- Two of these stand inside an accordion's left-hand case: 6,000 a year.
- Each props a thin end cover against the player's palm and anchors the screws that clamp the reed blocks on the far side of a board.
- Datum: the board's outer face, at the case's mid-depth.
- The cover's underside is 44 mm above the board. The front wall's inner face is at −73 mm and the back wall's at +83 mm.
- Two 3 mm wood screws come up through the board at −24.25 and +19.5 mm and enter by 13 mm.
- Measured from the plane of those screws, moving parts and their bearings begin 18 mm to one side and 7 mm to the other.
- Worst load: the whole 100 N palm push on one rib.
- Dry to damp air.

This is a prop and a screw anchor, so a plain strip does both jobs. Maple holds small screws well and is sawn to 44 x 156 mm, filling the space from board to cover and from wall to wall. It is glued to the board and both walls.

The thickness is 12 mm. That leaves 4.5 mm of wood on each side of a 3 mm screw and 1 mm to the nearest bearing block.

Strength does not decide it. Even spanning wall to wall with no help from the board, 100 N in the middle gives 100 x 156/4 = 3,900 N·mm on a section of 12 x 44²/6 = 3,872 mm³, or 1 MPa.

The two pilots are 2.1 mm and 15 mm deep, so the screws never bottom. They are drilled in a jig because they must meet the holes in the board.

The model, in CadQuery:

```python
"""Rib. x runs outward from the case's bellows edge, so the brief's datum, the board's outer face, is at x = 22; y = 0 is mid-depth."""

import cadquery as cq

DEPTH = 190
WALL = 12
BOARD = 6
SIDE = DEPTH / 2
IN_Y = SIDE - WALL
PILOT = 2.1
PITCH = 19
BASS_X, BASS_FRONT, END_COVER = 70, 22, 4
BASS_BOARD = 16
BASS_FACE = BASS_BOARD + BOARD
BASS_PIVOT_Y = (-27, 48)
BASS_REACH = (22, 35)
RIB = 12
PORT_Y = 6.5


def between(rows):
    return [(a + b) / 2 for a, b in zip(rows, rows[1:])]


BASS_PALLET_Y = [y - reach for y, reach in zip(BASS_PIVOT_Y, BASS_REACH)]
BLOCK_ROWS = [BASS_PALLET_Y[0], BASS_PALLET_Y[1] - PITCH + PORT_Y, BASS_PALLET_Y[1] + PITCH + PORT_Y]

rib = (
    cq.Workplane("XY", origin=(BASS_FACE, BASS_FRONT - SIDE, 0))
    .box(BASS_X - END_COVER - BASS_FACE, IN_Y - (BASS_FRONT - SIDE), RIB, centered=(False, False, True))
)
holes = (
    cq.Workplane("YZ", origin=(BASS_FACE, 0, 0))
    .pushPoints([(y, 0) for y in between(BLOCK_ROWS)])
    .circle(PILOT / 2)
    .extrude(15)
)

result = rib.cut(holes)
```
